- Lower shell of a drone's pod. It encloses batteries and electronics and keeps out rain. Needed: 150 a year.
- Datum: x from the centre plane, y aft from the wing's leading edge, z from the ground.
- Front deck joins along a line from y -482, z 239 to y 26, z 350. Rear deck: from y 341, z 344 to y 648, z 294. Between them the wing's underside lies at z 334 to 344.
- Legs: belly flat at z 172; M4 screws at x ±40, 8 before and behind y -78 and y 370. Each pair of feet pushes up with up to 440 N, through 100 × 32 bars bonded inside.
- Camera well, 123.6 across, at y -268.
- Contents: two batteries, together 177 wide, on a floor 14 above the belly.
- Frames, 3 thick, are bonded across the inside, with their front faces at y -362, -195, -62, 107, 253 and 386. The floor runs from the second to the last. Under it, keels are bonded to the belly at x ±36 from y -192 to -94, and at x ±44 from y 256 to 354.
- A motor ring is bonded inside the tail end, on an axis at z 293. Three M3 screws pass the shell into it at y 638, one at the keel and one 60° to each side.
- Right flank: a controller passes at y 172 to 248, z 239 to 281. Its cooler's four bosses, 7 across, pass 49 before and behind y 212, 25 above and below z 260.
- Left flank: a grille at y -226 to -104, z 214 to 292 covers two 40 mm air inlets, and has a 2.2 mm screw 5 inside each corner.
- Both flanks: 6 mm air holes at y 361, z 251 and y 412, z 245; 2.9 mm screws for the camera well at y -272, z 258, y -338, z 226, y -342, z 210 and y -292, z 200, and for the floor at y 190 and 240, z 202.
- Belly: an M12 switch at x -56, y 224, and an antenna in a 14 mm hole at y 560.
- Rotor tips pass at x ±268.
- -15 to 40 °C, sun, showers.

This is a large, thin, open shell at 150 a year, so it is vacuum-formed from ABS. One mould is cheap, and the sheet needs no lay-up. Bare ABS turns brittle in the sun, so the outside is painted white.

The wall is 1.5 mm. That is enough for a skin, because the bars and frames inside carry the leg and battery loads. The shell is 266 mm wide at most, which takes the 177 mm of batteries with room for cables beside them, and stays well inside the rotor tips.

The flanks lean inward by 5 in 100 toward the belly, so the part leaves its mould upward. The belly stays flat over both leg positions, and the bars seat fully there. Aft of them it sweeps up to a slim cone round the motor ring.

The rim is routed to the two deck lines, with a saddle that stays 0.8 mm clear of the wing's underside. In the saddle's rounded front corners, the gap to the wing's front edge falls to about 0.4 mm. The 124 mm camera hole leaves 0.2 mm all round for glue. Twelve 4 mm drains let out water that gets past the seams. Four on the centre line, one per bay under the floor, wouldn't reach all of it: the keels shut off both sides of the first and last of these bays, where water runs down the flanks, and the nose and tail would have no drain. Water would stand there 12 mm deep or more. So there are seven more: at x ±50 at both y -130 and y 320, and on the centre line at y -366, -200 and 393. The last, at y -336, empties the hollow ahead of the camera well, which would keep about 2 mm.

The model, in CadQuery:

```python
"""Hull."""

import math
import cadquery as cq

HULL_WALL = 1.5
BOND = 0.1  # glue line
SEAM = 0.8  # gap round hatches and covers
DRAFT = 0.05  # lean of formed walls
M4_CLEAR = 4.5
HULL_FRONT = -482
HULL_END = 648
BELLY_Z = 172
FRONT_CHINE = (0, 344, 12.3)  # y and z of a point, and the rise in degrees
REAR_CHINE = (341, 344, -9.2)
HULL_ROWS = [  # y, half width, half width of the flat belly, keel, top of the bilge, fullness
    (-494, 8, 0, 230, 236, 2), (-488, 18, 0, 223, 237, 2), (-478, 29, 0, 216, 239, 2), (-453, 50, 0, 202, 244, 2),
    (-415, 75, 0, 189, 252, 2.1), (-368, 97, 0, 180, 262, 2.3), (-311, 113, 10, 174, 272, 2.6),
    (-244, 123, 30, BELLY_Z, 280, 2.9), (-171, 129, 50, BELLY_Z, 288, 3.1), (-100, 132, 62, BELLY_Z, 292, 3.2),
    (0, 133, 64, BELLY_Z, 295, 3.2), (260, 133, 64, BELLY_Z, 295, 3.2), (341, 124, 61, BELLY_Z, 295, 3.1),
    (395, 110, 54, BELLY_Z, 294, 3), (480, 86, 18, 193, 293, 2.7), (570, 61, 0, 227, 292, 2.3), (670, 32, 0, 263, 290, 2)]
INLET = (-226, -104, 214, 292)  # left flank: y from and to, z from and to
PUSHER_COOLER_AT, PUSHER_COOLER, PUSHER_COOLER_SCREWS = (212, 260), (108, 60, 3), (49, 25)  # right flank: y and z of its middle
FLANK_WINDOW, SEAT_BOSS_D = (172, 248, 239, 281), 7  # behind the cooler: y from and to, z from and to
AIR_HOLES, AIR_HOLE_D = [(361, 251), (412, 245)], 6  # y, z on both flanks
DRAINS, DRAIN_D = [(0, y) for y in (-366, -336, -200, -130, 20, 180, 320, 393)] + [(x, y) for x in (50, -50) for y in (-130, 320)], 4  # x, y: one in each space that frames, keels and camera well shut off
VENT_HOLE = 40
NOSE_SCREWS = [(-272, 258), (-338, 226), (-342, 210), (-292, 200)]  # y, z on both flanks
CLEAT_YS = (190, 240)
CLEAT_SCREW_Z = 202
ROD_Y = 560
ANTENNA_HOLE = 14
SWITCH_AT = (-56, 224)
SWITCH_D = 12
LEG_YS = (-78, 370)
LEG_SCREWS = (40, 8)
CHORD_Z = 345
ROOT_CHORD = 340  # the wing's leading edge lies at y = 0 there
WING_BOTTOM = ([(0, 0), (0.005, 0.01), (0.02, 0.018), (0.06, 0.026), (0.13, 0.03), (0.22, 0.029)], 0.3, 0.038)  # the nose; then straight from there on, at that slope
EDGE_T = 0.9  # half the trailing edge
FRONT_NOTCH_Y = 26
PUSHER_Z = 293
FIREWALL_SCREW_Y = 638
FIREWALL_SCREW_ANGLES = (-60, 0, 60)
BALL_AT = (0, -268, 116)
WELL_HOLE = 124
AFT = cq.Vector(0, 1, 0)
DOWN = cq.Vector(0, 0, -1)


def across(v):
    return cq.Vector(-v.x, v.y, v.z)


def both(place):
    """Left and right place, each a point and an axis."""
    point, axis = place
    return [place, (across(point), across(axis))]


def corners(x, y):
    return [(x, y), (-x, y), (-x, -y), (x, -y)]


def level_of(y0, z0, angle):
    return lambda y: z0 + (y - y0) * math.tan(math.radians(angle))


def steps(a, b, count):
    return [a + (b - a) * k / count for k in range(count + 1)]


def peg(place, diameter, reach):
    point, axis = place
    return cq.Solid.makeCylinder(diameter / 2, 2 * reach, point - axis * reach, axis)


def spline(points):
    return cq.Edge.makeSpline(points, parameters=list(range(len(points))))


def row_at(rows, y):
    """The row at y, on curves that pass through the given rows and never overshoot them."""
    k = min(max(sum(r[0] <= y for r in rows) - 1, 0), len(rows) - 2)

    def slope(j, i):
        p, q = ((rows[n + 1][i] - rows[n][i]) / (rows[n + 1][0] - rows[n][0]) for n in (max(j - 1, 0), min(j, len(rows) - 2)))
        return 2 * p * q / (p + q) if p * q > 0 else 0

    a, b = rows[k], rows[k + 1]
    h = b[0] - a[0]
    t = (y - a[0]) / h
    return [(1 + 2 * t) * (1 - t) ** 2 * a[i] + t * (1 - t) ** 2 * h * slope(k, i) + t * t * (3 - 2 * t) * b[i] + t * t * (t - 1) * h * slope(k + 1, i) for i in range(1, len(a))]


def pick(points, index):
    k = min(int(index), len(points) - 2)
    return points[k] + (points[k + 1] - points[k]) * (index - k)


def crossing(values, level):
    """Where rising values last pass that level, as an index with its fraction."""
    k = max(i for i in range(len(values) - 1) if values[i] <= level < values[i + 1])
    return k + (level - values[k]) / (values[k + 1] - values[k])


def evenly(points, count):
    run = [0]
    for a, b in zip(points, points[1:]):
        run.append(run[-1] + abs(b - a))
    return [pick(points, crossing(run, s)) for s in steps(0, run[-1], count)[:-1]] + [points[-1]]


def quarter(half, high, across_power, up_power, flat=0):
    """A quarter section from its widest line to its middle, as x + i height. Powers of 2 give an ellipse, higher ones a fuller corner."""
    points = [complex(flat + (half - flat) * math.cos(t) ** (2 / across_power), high * math.sin(t) ** (2 / up_power)) for t in steps(0, math.pi / 2, 400)[:-1]]
    return evenly([*points, complex(flat, high), complex(0, high)], 120)


front_chine, rear_chine = level_of(*FRONT_CHINE), level_of(*REAR_CHINE)


def chine(y):
    return min(front_chine(y), FRONT_CHINE[1] + 4, max(rear_chine(y), 0) if y > FRONT_NOTCH_Y else 999)


def rim(y):
    return chine(y) + 8


def hull_section(y):
    """Half the section at y, from the rim down to the keel, as x - i z."""
    half, flat, keel, bilge, power = row_at(HULL_ROWS, y)
    flank = [complex(half, -z) for z in steps(chine(y) + 30, bilge, 10)[:-1]]
    points = flank + [p - 1j * bilge for p in quarter(half, bilge - keel, power, power, flat)]
    return [complex(p.real - DRAFT * (chine(y) + p.imag) * p.real / half, p.imag) for p in points]


def hull_half(y, depth=0):
    """The same, that deep under the surface."""
    here = hull_section(y)
    if not depth:
        return here
    before, behind = hull_section(y - 0.25), hull_section(y + 0.25)
    ends = [here[0], *here, -here[-2].conjugate()]
    inward = [1j * (b - a) / abs(b - a) for a, b in zip(ends, ends[2:])]
    rates = [2 * ((b - a) * n.conjugate()).real for a, b, n in zip(before, behind, inward)]
    rates[0] = rates[1]
    return [p + n * depth * math.hypot(1, rate) for p, n, rate in zip(here, inward, rates)]


def hull_arch(y, depth=0, level=rim, count=16):
    """Points across at y, that deep under the surface, from the level on the left to the level on the right."""
    points = hull_half(y, depth)
    start = crossing([p.imag for p in points], -level(y))
    left = [cq.Vector(p.real, y, -p.imag) for p in evenly([pick(points, start), *points[int(start) + 1:]], count)]
    return left + [across(p) for p in left[-2::-1]]


def hull_point(y, x=None, z=None):
    points = hull_half(y)
    index = crossing([p.imag for p in points], -z) if x is None else crossing([-p.real for p in points], -max(abs(x), 1e-3))
    p = pick(points, index)
    return cq.Vector(p.real if x is None else x, y, -p.imag)


def hull_spot(y, x=None, z=None):
    """The place on the surface there, its axis pointing out."""
    here = hull_point(y, x, z)
    along = hull_point(y + 1, x, z) - hull_point(y - 1, x, z)
    round_it = hull_point(y, z=z + 1) - hull_point(y, z=z - 1) if x is None else hull_point(y, x + 1) - hull_point(y, x - 1)
    normal = along.cross(round_it).normalized()
    return here, normal if normal.dot(cq.Vector(here.x, 0, -20)) > 0 else -normal


def wall_section(y):
    """The closed outline of the hull's wall at y."""
    outer, inner = hull_arch(y), hull_arch(y, HULL_WALL)[::-1]
    return cq.Wire.assembleEdges([
        spline(outer), cq.Edge.makeLine(outer[-1], inner[0]),
        spline(inner), cq.Edge.makeLine(inner[-1], outer[0])])


NOSE_YS = [-488, -484, -479, -472, -463, -452, -438, -422]
HULL_YS = NOSE_YS + steps(-404, 320, 33) + steps(332, 416, 7) + steps(436, 668, 13)

SADDLE_FRONT, SADDLE_CORNER = FRONT_NOTCH_Y - 1.5, 3


def saddle_z(y):
    """A seam below the wing's underside at its root."""
    nose, straight, slope = WING_BOTTOM
    rows = [(math.sqrt(a), b) for a, b in nose + [(f, slope * (1 - f)) for f in (straight, straight + 0.1)]]
    f = y / ROOT_CHORD
    u = math.sqrt(f)
    deep = ROOT_CHORD * (row_at(rows, u)[0] if f < straight else slope * (1 - f)) + EDGE_T * min(u / 0.4, 1)
    return CHORD_Z - deep - SEAM


def hull_side():
    """The hull from the side: the front chine, the wing's saddle and the rear chine."""
    rear = REAR_CHINE[0]
    saddle_points = [cq.Vector(-200, y, saddle_z(y)) for y in steps(rear - 10, SADDLE_FRONT, 20)]
    saddle = spline(saddle_points)

    def corner_centre(u):
        """The middle of a circle that rests on the saddle at u."""
        along = saddle.tangentAt(u, mode="parameter").normalized()
        return saddle.positionAt(u, mode="parameter") + cq.Vector(0, along.z, -along.y) * SADDLE_CORNER

    # the rounded corner touches the saddle between its last two points
    low, high = len(saddle_points) - 2, len(saddle_points) - 1
    for _ in range(50):
        middle = (low + high) / 2
        if corner_centre(middle).y > SADDLE_FRONT + SADDLE_CORNER:
            low = middle
        else:
            high = middle
    touch = (low + high) / 2
    corner_top = cq.Vector(-200, SADDLE_FRONT, corner_centre(touch).z)
    corner = cq.Edge.makeTangentArc(
        saddle.positionAt(touch, mode="parameter"), saddle.tangentAt(touch, mode="parameter"), corner_top)

    points = [
        corner_top,
        cq.Vector(-200, SADDLE_FRONT, front_chine(SADDLE_FRONT) - BOND),
        cq.Vector(-200, HULL_FRONT, front_chine(HULL_FRONT) - BOND),
        cq.Vector(-200, HULL_FRONT, 150),
        cq.Vector(-200, HULL_END, 150),
        cq.Vector(-200, HULL_END, rear_chine(HULL_END) - BOND),
        cq.Vector(-200, rear + 3, rear_chine(rear + 3) - BOND),
        saddle_points[0],
    ]
    lines = [cq.Edge.makeLine(a, b) for a, b in zip(points, points[1:])]
    outline = cq.Wire.assembleEdges([saddle.trim(0, touch), corner, *lines])
    face = cq.Face.makeFromWires(outline)
    return cq.Workplane(obj=cq.Solid.extrudeLinear(face, cq.Vector(400, 0, 0)))


def grille_screws():
    y0, y1, z0, z1 = INLET
    return [hull_spot(y, z=z) for y in (y0 + 5, y1 - 5) for z in (z0 + 5, z1 - 5)]


def pusher_cooler_screws():
    """On the cooler's inner face, 1 off the right flank."""
    y, z = PUSHER_COOLER_AT
    low, high = (across(hull_point(y, z=z + s * PUSHER_COOLER[1] / 2)) for s in (-1, 1))
    seat = cq.Plane(origin=across(hull_point(y, z=z)), xDir=AFT, normal=(high - low).cross(AFT))
    return [(seat.toWorldCoords((u, v, 1)), seat.zDir) for u, v in corners(*PUSHER_COOLER_SCREWS)]


def flank_window():
    y0, y1, z0, z1 = FLANK_WINDOW
    return (
        cq.Workplane("YZ", origin=(-200, (y0 + y1) / 2, (z0 + z1) / 2))
        .rect(y1 - y0, z1 - z0)
        .extrude(100)
        .edges("|X")
        .fillet(4)
    )


def vent_holes():
    y0, y1, z0, z1 = INLET
    return [hull_spot(y0 + (y1 - y0) * f, z=(z0 + z1) / 2) for f in (0.29, 0.71)]


def nose_screws():
    return [p for y, z in NOSE_SCREWS for p in both(hull_spot(y, z=z))]


def cleat_screws():
    return [p for y in CLEAT_YS for p in both(hull_spot(y, z=CLEAT_SCREW_Z))]


def leg_screws():
    return [(cq.Vector(x, y + dy, BELLY_Z), DOWN) for y in LEG_YS for x, dy in corners(*LEG_SCREWS)]


SWITCH = (cq.Vector(*SWITCH_AT, BELLY_Z), DOWN)


def firewall_ports():
    """Where the three screws of the motor's mount pass the hull, at their angles from the keel."""
    arch = hull_arch(FIREWALL_SCREW_Y, HULL_WALL / 2, rear_chine, 40)
    turns = [math.degrees(math.atan2(-p.x, PUSHER_Z - p.z)) for p in arch]
    spots = [pick(arch, crossing(turns, angle)) for angle in FIREWALL_SCREW_ANGLES]
    return [(p, hull_spot(p.y, p.x)[1]) for p in spots]


def hull_holes():
    """Each hole in the hull: its place on the outside, its diameter, and how far the wall lies before and behind that place."""
    return [
        ((hull_point(BALL_AT[1], 0), DOWN), WELL_HOLE, 24),
        (hull_spot(ROD_Y, 0), ANTENNA_HOLE, 5),
        *((p, VENT_HOLE, 6) for p in vent_holes()),
        *((p, SEAT_BOSS_D + 1, 6) for p in pusher_cooler_screws()),
        *((p, M4_CLEAR, 4) for p in leg_screws()),
        *((p, AIR_HOLE_D, 4) for y, z in AIR_HOLES for p in both(hull_spot(y, z=z))),
        *(((hull_point(y, x), DOWN), DRAIN_D, 4) for x, y in DRAINS),
        *((p, 3.2, 4) for p in nose_screws() + cleat_screws()),
        *((p, 2.5, 4) for p in grille_screws()),
        (SWITCH, SWITCH_D + 0.2, 4),
        *((p, 7, 4) for p in firewall_ports()),
    ]


shell = cq.Workplane(obj=cq.Solid.makeLoft([wall_section(y) for y in HULL_YS]))
pegs = cq.Compound.makeCompound([peg(*hole) for hole in hull_holes()])

result = (
    shell
    .intersect(hull_side())
    .cut(cq.Workplane(obj=pegs))
    .cut(flank_window())
)
```
